We need the left hull wall of an indoor tracked robot, 2,000 a year. It carries five wheels and a gearmotor. Points are (x, z) in mm: rearward from the front idler's axle, up from the floor.

- M5 wheel bolts: (0, 56), (28.5, 22.6), (117.5, 22.6), (201, 22.6). A fifth, at x 136, adjusts from z 62 to 93.
- Motor, inside: (233, 62.5), boss 7 x 2.5, two M3 threads 17 apart, one above the other.
- M3 screws to cross pieces: (15.5, 46.5), (28, 46.5), (49, 45), (90, 45), (16.7, 72.3), (36.8, 101), (264, 106), (275, 56.2).
- A lid rests at z 120. Its M3 screws come down at x 53 and 253, 11 inward of the wall's outer face. Other screw heads, 5 across, hang below it at x 160.5 and 218.5, 12 inward.

Worst load: 35 N on one wheel, 29.5 outboard. Keep 10 clear of the floor.

The wall needs many accurate holes and a ledge for the lid, so it is one laser-cut blank of 2 mm aluminium 5052-H32 with a single bend. Above a road wheel's bolt, 35 N at 30.5 mm from mid-sheet gives 1,068 N mm. Spread over a 30 mm strip, that is 1,068 / (30 × 2²/6) = 53 N/mm².

Lugs of 9.5 mm radius surround the road-wheel bolts and end 13.1 mm above the floor; arches are cut between them. The fifth bolt gets an upright slot, 5.5 mm wide. The motor's boss centres in a 7.3 mm hole, and four screw holes around it let the motor be turned by quarters.

The top flange reaches 9 mm inward, which leaves 0.5 mm to the hanging screw heads. At each end it widens to a 20 mm tab, with a 4.2 mm hole for a pressed-in M3 nut under the lid's screw.

CAD program (build123d, mm):

```python
"""Left side plate."""

from functools import cache
from math import cos, dist, radians, sin
from build123d import *

SHEET, BEND_R = 2, 2
CLEAR = {2.5: 2.9, 3: 3.4, 5: 5.5}  # ISO 273 medium
CLINCH_HOLE = 4.2
KNUCKLE_R = 1.7
GROUSER_H = 2.4
WHEEL_D = 37
ROAD_Z = GROUSER_H + KNUCKLE_R + WHEEL_D / 2
IDLER = (0, 56)
ROAD_WHEELS = [(x, ROAD_Z) for x in (28.5, 117.5, 201)]
ROLLER_X, ROLLER_SLOT = 136, (62, 93)  # takes up a whole link, so a worn track is set again with one link less
SPROCKET = (233, 62.5)
BOSS_HOLE_D = 7.3
MOTOR_HOLES = 17
HULL_Y, HULL_TOP = 71, 120
WALL_TOP = HULL_TOP - SHEET - BEND_R
FLANGE_X, FLANGE_W, TAB_W, TAB_L = (37, 264), 9, 20, 26
NOSE, EAR_R, LUG_R, ARCH_TOPS = (3.5, 70), 11, 9.5, (27.5, 26)
KEEL, TAIL, TAIL_TOP = (243, 27), (281, 50), (267, 113)
SPARE_HOLES = [(50, 83, 3.4), (143, 41, 3.4), (205, 39, 5), (219, 46, 5), (224, 38, 3), (236, 39, 10)]
CORNER_R = 2
TOP_SCREW_X, TOP_SCREW_Y = (53, 253), 60
FLANGE_HOLE = 8
FRONT_FOOT = (5, 69.5)
FRONT_SLOPE = 55
FRONT_SCREWS = (9, 44)
LOWER_FOOT = (8.5, 37)
LOWER_SCREWS = (7, 19.5)
LOWER_HOLE = 9.5
REAR_SCREW = (264, 106)
REAR_LEAN = 12.5
REAR_SCREWS = (5, 56)
TRAY_X = 40
TRAY_SCREWS = (9, 50)
TRAY_TOP = LOWER_FOOT[1] + SHEET


def polar(centre, radius, angle):
    return centre[0] + radius * cos(radians(angle)), centre[1] + radius * sin(radians(angle))


def at(x, y, z, up=(0, 0, 1), along=None):
    """A place: the piece's z axis points up, its x axis along."""
    return Plane((x, y, z), x_dir=along or ((0, 1, 0) if abs(up[0]) > 0.9 else (1, 0, 0)), z_dir=up).location


FRONT_PLACE = at(FRONT_FOOT[0], 0, FRONT_FOOT[1], (sin(radians(FRONT_SLOPE)), 0, -cos(radians(FRONT_SLOPE))), (cos(radians(FRONT_SLOPE)), 0, sin(radians(FRONT_SLOPE))))
LOWER_PLACE = at(LOWER_FOOT[0], 0, LOWER_FOOT[1])
REAR_OUT, REAR_DOWN = (cos(radians(REAR_LEAN)), 0, sin(radians(REAR_LEAN))), (sin(radians(REAR_LEAN)), 0, -cos(radians(REAR_LEAN)))
REAR_PLACE = at(REAR_SCREW[0], 0, REAR_SCREW[1], REAR_OUT, REAR_DOWN) * Pos(-REAR_SCREWS[0], 0, -FLANGE_HOLE)
TRAY_PLACE = at(TRAY_X, 0, TRAY_TOP - SHEET)


def flange_screws(place, stations, height):
    return [(p.X, p.Z) for p in ((place * Pos(x, 0, height)).position for x in stations)]


LOWER_FIXINGS = flange_screws(LOWER_PLACE, LOWER_SCREWS, LOWER_HOLE)
HULL_FIXINGS = flange_screws(FRONT_PLACE, FRONT_SCREWS, FLANGE_HOLE) + flange_screws(REAR_PLACE, REAR_SCREWS, FLANGE_HOLE)
TRAY_FIXINGS = flange_screws(TRAY_PLACE, TRAY_SCREWS, FLANGE_HOLE)


def side_wall():
    """The upright face of a side plate; its y is the height above the floor."""
    front, middle, rear = ROAD_WHEELS
    with BuildSketch() as wall:
        with BuildLine():
            Polyline(TAIL, TAIL_TOP, (FLANGE_X[1], WALL_TOP), (FLANGE_X[0], WALL_TOP), NOSE, polar(IDLER, EAR_R, 115))
            CenterArc(IDLER, EAR_R, 115, 105)
            Line(polar(IDLER, EAR_R, 220), polar(front, LUG_R, 220))
            for lug, start, end in ((front, 220, 305), (middle, 235, 305), (rear, 235, 280)):
                CenterArc(lug, LUG_R, start, end - start)
            for a, b, top in zip(ROAD_WHEELS, ROAD_WHEELS[1:], ARCH_TOPS):
                ThreePointArc(polar(a, LUG_R, 305), ((a[0] + b[0]) / 2, top), polar(b, LUG_R, 235))
            ThreePointArc(polar(rear, LUG_R, 280), KEEL, TAIL)
        make_face()
        fillet([v for v in wall.vertices() if min(dist((v.X, v.Y), p) for p in (TAIL, TAIL_TOP, NOSE)) < 0.1], 2 * CORNER_R)
        with Locations(IDLER, *ROAD_WHEELS):
            Circle(CLEAR[5] / 2, mode=Mode.SUBTRACT)
        with Locations((ROLLER_X, sum(ROLLER_SLOT) / 2)):
            SlotCenterToCenter(ROLLER_SLOT[1] - ROLLER_SLOT[0], CLEAR[5], rotation=90, mode=Mode.SUBTRACT)
        with Locations(SPROCKET):
            Circle(BOSS_HOLE_D / 2, mode=Mode.SUBTRACT)
            with PolarLocations(MOTOR_HOLES / 2, 4):
                Circle(CLEAR[3] / 2, mode=Mode.SUBTRACT)
        with Locations(*LOWER_FIXINGS, *HULL_FIXINGS, *TRAY_FIXINGS):
            Circle(CLEAR[3] / 2, mode=Mode.SUBTRACT)
        for x, z, d in SPARE_HOLES:
            with Locations((x, z)):
                Circle(d / 2, mode=Mode.SUBTRACT)
    return wall.sketch


def side_flange():
    """The flat of the top flange, with a tab at each end; its y runs inward from the wall's outer face."""
    (x0, x1), root, flare = FLANGE_X, SHEET + BEND_R, TAB_W - FLANGE_W
    with BuildSketch() as flange:
        Polygon((x0, root), (x1, root), (x1, TAB_W), (x1 - TAB_L + flare / 2, TAB_W), (x1 - TAB_L, FLANGE_W), (x0 + TAB_L, FLANGE_W), (x0 + TAB_L - flare / 2, TAB_W), (x0, TAB_W), align=None)
        fillet([v for v in flange.vertices() if v.Y > root + 1], CORNER_R)
    return flange.sketch


@cache
def make_right_side_plate():
    wall, flange = side_wall(), side_flange()
    with BuildPart() as plate:
        extrude(wall, SHEET, dir=(0, 0, 1))
        with BuildSketch(Plane.YZ.offset(FLANGE_X[0])):
            with Locations((WALL_TOP, SHEET + BEND_R)):
                Circle(SHEET + BEND_R)
                Circle(BEND_R, mode=Mode.SUBTRACT)
                Rectangle(SHEET + BEND_R, SHEET + BEND_R, align=(Align.MIN, Align.MAX), mode=Mode.INTERSECT)
        extrude(amount=FLANGE_X[1] - FLANGE_X[0])
        extrude(Plane.XZ.offset(-HULL_TOP) * flange, SHEET, dir=(0, -1, 0))
        with BuildSketch(Plane.XZ.offset(-HULL_TOP)):
            with Locations(*((x, HULL_Y - TOP_SCREW_Y) for x in TOP_SCREW_X)):
                Circle(CLINCH_HOLE / 2)
        extrude(amount=SHEET, mode=Mode.SUBTRACT)
    return plate.part


right = make_right_side_plate()
with BuildPart() as plate:
    mirror(right, Plane.XY)

result = plate.part
```
